We need the piece that finishes the top edge of a carrying case's front wall between its two latches, and locates the lid from front to back. Measure from the lid joint, the middle of the wall and the panel's outer face.

- Panel: 4.2 mm plywood, top edge 1.6 mm below the joint.
- Lid: its face meets yours at the joint. Its groove is 3.8 mm wide at the mouth and 2.3 mm deep, with walls leaning in 10 degrees, centred 2.25 mm behind the panel's face. Leave 0.4 mm of play a side.
- Latch dishes: 1 mm flanges lie on the panel's face from 93.5 mm outward on both sides, with holes for 3 mm rivets at 98 mm, 12 mm below the joint. Their pockets begin at 104.5 mm.
- Room: 2.5 mm in front of the panel's face, 10 mm behind it, 18 mm down.

The latches press the joint together with 160 N in all; allow 35 N from front to back. Indoor and van use. 10,000 a year.

The cross-section is the same along the whole length, so I extrude it in 6063, saw it to 207 mm and anodise it. A slot 4.5 mm wide takes the panel between a 13 mm outer leg and a 17 mm inner one. On top stands a tongue 3 mm wide and 2 mm high with flanks at 10 degrees, which leaves the asked play and 0.3 mm above its tip.

The dishes' flanges must lie flat on the panel, so the outer 2.2 mm of the section is milled away over the last 10.4 mm of each end. What remains there is the tongue, the web and the inner leg behind the panel. That leg is 3 mm thick from 5 to 17 mm below the joint, to give the rivets something firm to close on; the other walls are 1.5 mm. The rivet holes, 3.3 mm wide, sit at 98 mm from the middle. Each end stops 1 mm short of a dish's pocket.

The model, in FreeCAD:

```python
"""Base front rim. y runs up from the lid joint, z outward from the middle of the slot, 2.25 mm behind the panel's outer face."""

import math
import FreeCAD as App
import Part
from FreeCAD import Vector

T = 1  # sheet of the latch dishes
PLAY = 0.2
SLACK = 0.4
WALL = 1.5
SLOT = 4.5
EDGE_R = 2
DIE_R = 0.4
CHANNEL = SLOT + 2 * WALL
RIM, TONGUE, TONGUE_W, FLANK = 13, 2, 3, 80  # depth of the outer leg; height, width and flank angle of the tongue
RIM_INNER, LAND, LAND_W = 17, 1.5, 12
RIM_NOTCH = EDGE_R + PLAY
RIM_WEB = WALL  # from the joint to the floor of the slot
WIDE_HOLE = 3.3
LATCH_X = 132
DISH_W = 77
POCKET_W = 53
DISH_RIM_HOLE = 34, -12

tip = LATCH_X - POCKET_W / 2 - 2 * T
shoulder = LATCH_X - DISH_W / 2 - SLACK
rivet_x, rivet_y = LATCH_X - DISH_RIM_HOLE[0], DISH_RIM_HOLE[1]
tongue_tip = TONGUE_W / 2 - TONGUE / math.tan(math.radians(FLANK))

# The base's rim has the tongue; the section's points are (y, z), y being the height above the joint.
section = [
    (0, CHANNEL / 2),
    (-RIM, CHANNEL / 2),
    (-RIM, SLOT / 2),
    (-RIM_WEB, SLOT / 2),
    (-RIM_WEB, -SLOT / 2),
    (-RIM_INNER, -SLOT / 2),
    (-RIM_INNER, -CHANNEL / 2 - LAND),
    (LAND_W - RIM_INNER, -CHANNEL / 2 - LAND),
    (LAND_W - RIM_INNER, -CHANNEL / 2),
    (0, -CHANNEL / 2),
    (0, -TONGUE_W / 2),
    (TONGUE, -tongue_tip),
    (TONGUE, tongue_tip),
    (0, TONGUE_W / 2),
]

outline = Part.makePolygon([Vector(-tip, y, z) for y, z in section + section[:1]])
rim = Part.Face(outline).extrude(Vector(2 * tip, 0, 0))
rim = rim.makeFillet(DIE_R, [e for e in rim.Edges if e.BoundBox.XLength > tip])

notches = [
    Part.makeBox(
        2 * (tip - shoulder),
        2 * RIM_INNER,
        2 * RIM_NOTCH,
        Vector(x - (tip - shoulder), -RIM_INNER, CHANNEL / 2 - RIM_NOTCH),
    )
    for x in (-tip, tip)
]

rivets = [
    Part.makeCylinder(WIDE_HOLE / 2, CHANNEL, Vector(x, rivet_y, -CHANNEL))
    for x in (-rivet_x, rivet_x)
]

result = rim.cut(notches).cut(rivets)
Part.show(result)
```
